Vibration from a quadcopter's motor upsets the gyro on its frame. A soft layer between motor and arm should reduce it.

- Above: the motor's foot, a ring 14 mm across with a 9 mm bore, which opens to 9.6 mm at the face, and four lobes 5.6 mm wide that reach 12.3 mm from the axis. In the bore turns the head of the shaft's screw, 3.8 mm across and only 0.1 mm above the foot's face.
- Below: a flat arm tip, 29 mm across, with a 7 mm hole on the axis and a slot of 3.2 x 4.7 mm for each screw. About 140 mm² of the pad lies between metal and metal.
- Four M3 screws pass through, at radius 8 mm (45 and 225 degrees from the arm's line) and 9.5 mm (135 and 315 degrees).
- The screws are turned 0.4 of a turn past contact, which is 0.2 mm. Thread lock holds them there.
- The motor pulls upward with 13 N and must not lift off.
- The screw tips have 1.1 mm to spare below the winding.
- Outdoors, next to a warm motor; 6,000 a year.

The layer has to stay soft when warm and still keep the screws tight. I choose silicone of 70 Shore A, 1 mm thick. The set turn of the screws then squeezes it by a fifth. At a modulus of roughly 5 MPa that is 1 MPa over 140 mm², or about 140 N in all, well above the 13 N that the motor pulls. Even if the pad were crushed flat, the screws would rise only another 0.8 mm, less than the 1.1 mm they have.

The outline is a cross with lobes 9.2 mm wide, reaching 14.1 mm from the axis. It stands 1.8 mm beyond the metal lobes, so a pad laid slightly off centre still supports them. The screw holes are 3.1 mm, close enough for the screws to centre it, and the middle is open at 6.6 mm, which leaves 1.4 mm round the head of the shaft's screw.

A flat shape in one thickness is die-cut from sheet in one stroke.

The part in FreeCAD (millimetres):

```python
"""Soft pad."""

import math
import FreeCAD as App
import Part
from FreeCAD import Vector

MOUNT_RS = (8, 9.5)  # 16 x 19 motor cross
MOUNTS = [(MOUNT_RS[k % 2], 45 + 90 * k) for k in range(4)]
SOFT_T = 1
SOFT_LOBE = 4.6
SOFT_HOLE = 3.1


def polar(r, angle):
    return r * math.cos(math.radians(angle)), r * math.sin(math.radians(angle))


def cross(half, waist):
    """Outline of four round-ended lobes over the mounting holes."""
    end = MOUNT_RS[1]
    bend = half + waist
    middle = bend - waist * math.sqrt(0.5)
    lobe = [(end, -half), (end + half, 0), (end, half), (bend, half), (middle, middle), (half, bend), (half, end)]
    edges = []
    for _, angle in MOUNTS:
        turn = App.Rotation(Vector(0, 0, 1), angle)
        p = [turn.multVec(Vector(x, y, 0)) for x, y in lobe]
        edges += [
            Part.Arc(p[0], p[1], p[2]).toShape(),
            Part.LineSegment(p[2], p[3]).toShape(),
            Part.Arc(p[3], p[4], p[5]).toShape(),
            Part.LineSegment(p[5], p[6]).toShape(),
        ]
    return Part.Wire(edges)


SOFT_OUTLINE, SOFT_CENTRE = cross(SOFT_LOBE, 2), 6.6

pad = Part.Face(SOFT_OUTLINE).extrude(Vector(0, 0, SOFT_T))
pad = pad.cut(Part.makeCylinder(SOFT_CENTRE / 2, SOFT_T))
for m in MOUNTS:
    pad = pad.cut(Part.makeCylinder(SOFT_HOLE / 2, SOFT_T, Vector(*polar(*m), 0)))

result = pad
Part.show(result)
```
